A small laser scanner stands in a notch at each end of the robot and has to be held from behind, because it looks forward and to both sides. Datum: the scanner's axis where it meets the deck; x forward, z up.

The scanner is 56 mm square, weighs 170 g and ends 81 mm above the deck. Its back, at x = −28, has four M3 threads at y = ±18, z = 14 and 66, and its cable leaves at y = 0, z = 66. The deck is 2 mm aluminium and can be drilled where you like. A hood closes round the scanner: its walls are at y = ±32 and at x = −66 on the front scanner, −85 on the rear one. The scan plane mustn't tremble when the wheels cross slab edges. Some rain gets in through the notch. We build 40 a year.

The hood leaves 38 mm behind the front scanner and only 4 mm beside it, so the bracket is a plain angle with its foot pointing backward. Its upright is 56 wide and 80 high, the same as the scanner, and hides behind it from the beam. The foot is 32 long and ends at x = −60, inside the hood.

The scanner is light, so stiffness counts and not strength. I take 3 mm 5052 sheet, laser-cut with one bend. Stiffening flanges could be bent back behind the scanner, but a 3 mm plate this short can do without them. It is powder coated because the notch lets rain in.

Four 3.4 holes take the M3 screws, and a 14 mm hole at z = 66 lets the cable straight through. Two 4.5 holes in the foot, 42 apart and 10 mm from its rear edge, keep the deck fastenings clear of the bend and of the scanner's screws.

The model, in build123d:

```python
"""Scanner bracket."""

import math
from build123d import *

PLATE = 3
CLEAR = {3: 3.4, 4: 4.5, 5: 5.5, 6: 6.6, 8: 9}  # clearance holes, ISO 273 medium
SCANNER_W = 56
SCANNER_H = 80
SCANNER_HOLES_Z = (14, 66)
SCANNER_FOOT = 32
UP = (0, 0, 1)
FORE = (1, 0, 0)
AFT = (-1, 0, 0)


def seat(x, y, z, way=UP):
    """A place on a face, with its z along way; on an upright face its x is level and its y points up."""
    level = Vector(UP).cross(Vector(way))
    return Plane((x, y, z), x_dir=level if level.length else FORE, z_dir=way).location


def pair(x, y, z, way=UP):
    """The same place on the right and on the left."""
    return [seat(x, -y, z, (way[0], -way[1], way[2])), seat(x, y, z, way)]


SCANNER_BOLTS = [s for z in SCANNER_HOLES_Z for s in pair(-SCANNER_W / 2 - PLATE, 18, z, AFT)]
PILLARS = pair(-SCANNER_W / 2 - SCANNER_FOOT + 10, 21, PLATE)


def holes(seats, d, reach=9):
    """Holes through the walls that lie within reach of each seat."""
    with Locations(*seats):
        Cylinder(d / 2, 2 * reach, mode=Mode.SUBTRACT)


def edges_of(wall):
    return list(zip(wall, wall[1:] + wall[:1]))


def facing(wall):
    return sum((a.cross(b) for a, b in edges_of(wall)), Vector()).normalized()


def along(edge):
    return (edge[1] - edge[0]).normalized()


def shared(edge, other):
    """The two ends of the stretch of edge that other runs beside."""
    low, high = sorted((p - edge[0]).dot(along(edge)) for p in other)
    return [edge[0] + along(edge) * s for s in (max(low, 0), min(high, (edge[1] - edge[0]).length))]


def meet(edge, other):
    start, end = shared(edge, other)
    return all((p - edge[0]).cross(along(edge)).length < 0.01 for p in other) and (end - start).dot(along(edge)) > 1


def fold(t, out, *walls):
    """Folded sheet of thickness t, inside bend radius t. Each wall is the corners of one flat of the face that looks toward out.
    It is bent from the first earlier wall that it meets, and leaves a weld seam to any other."""
    walls = [[Vector(p) for p in wall] for wall in walls]
    if facing(walls[0]).dot(Vector(out)) < 0:
        walls[0].reverse()
    setback, bends = {}, []
    for j, wall in enumerate(walls[1:], 1):
        joints = lambda: [(i, m, n) for i in range(j) for m, e in enumerate(edges_of(walls[i])) for n, f in enumerate(edges_of(wall)) if meet(e, f)]
        i, m, n = joints()[0]
        if along(edges_of(walls[i])[m]).dot(along(edges_of(wall)[n])) > 0:
            wall.reverse()
        for seam, (i, m, n) in enumerate(joints()):
            normal = facing(walls[i])
            angle = math.atan2(facing(wall).dot(along(edges_of(walls[i])[m]).cross(normal)), facing(wall).dot(normal))
            slope = math.tan(abs(angle) / 2)
            setback[i, m] = setback[j, n] = t * slope * (angle > 0) + (0.2 if seam else t * slope)
            if not seam:
                bends.append((i, m, j, n, angle))
    flats = []
    for i, wall in enumerate(walls):
        inward = [facing(wall).cross(along(e)) for e in edges_of(wall)]
        flats.append([])
        for m, corner in enumerate(wall):
            a, b, c = setback.get((i, (m - 1) % len(wall)), 0), setback.get((i, m), 0), inward[m - 1].dot(inward[m])
            flats[i].append(corner + (inward[m - 1] * (a - c * b) + inward[m] * (b - c * a)) / (1 - c * c))
    with BuildPart() as sheet:
        solids = [Solid.extrude(Face(Wire.make_polygon(flat)), facing(flat) * -t) for flat in flats]
        for i, m, j, n, angle in bends:
            (a, b), depth = shared(edges_of(flats[i])[m], edges_of(flats[j])[n]), facing(flats[i]) * t
            axis = Axis(a - depth * 2, b - a) if angle > 0 else Axis(a + depth, a - b)
            solids.append(Solid.revolve(Face(Wire.make_polygon([a, b, b - depth, a - depth])), math.degrees(abs(angle)), axis))
        add(solids)
    return sheet.part


def other_side(wall):
    return [(x, -y, z) for x, y, z in wall]


def across(*corners):
    """A wall that is alike on both sides, from its corners on one side."""
    return [*corners, *other_side(corners)[::-1]]


x, y = -SCANNER_W / 2, SCANNER_W / 2
with BuildPart() as bracket:
    add(fold(PLATE, FORE, across((x, y, SCANNER_H), (x, y, 0)), across((x, y, 0), (x - SCANNER_FOOT, y, 0))))
    holes(SCANNER_BOLTS, CLEAR[3])
    holes(PILLARS, CLEAR[4])
    holes([seat(x, 0, SCANNER_HOLES_Z[1], AFT)], 14)

result = bracket.part
```
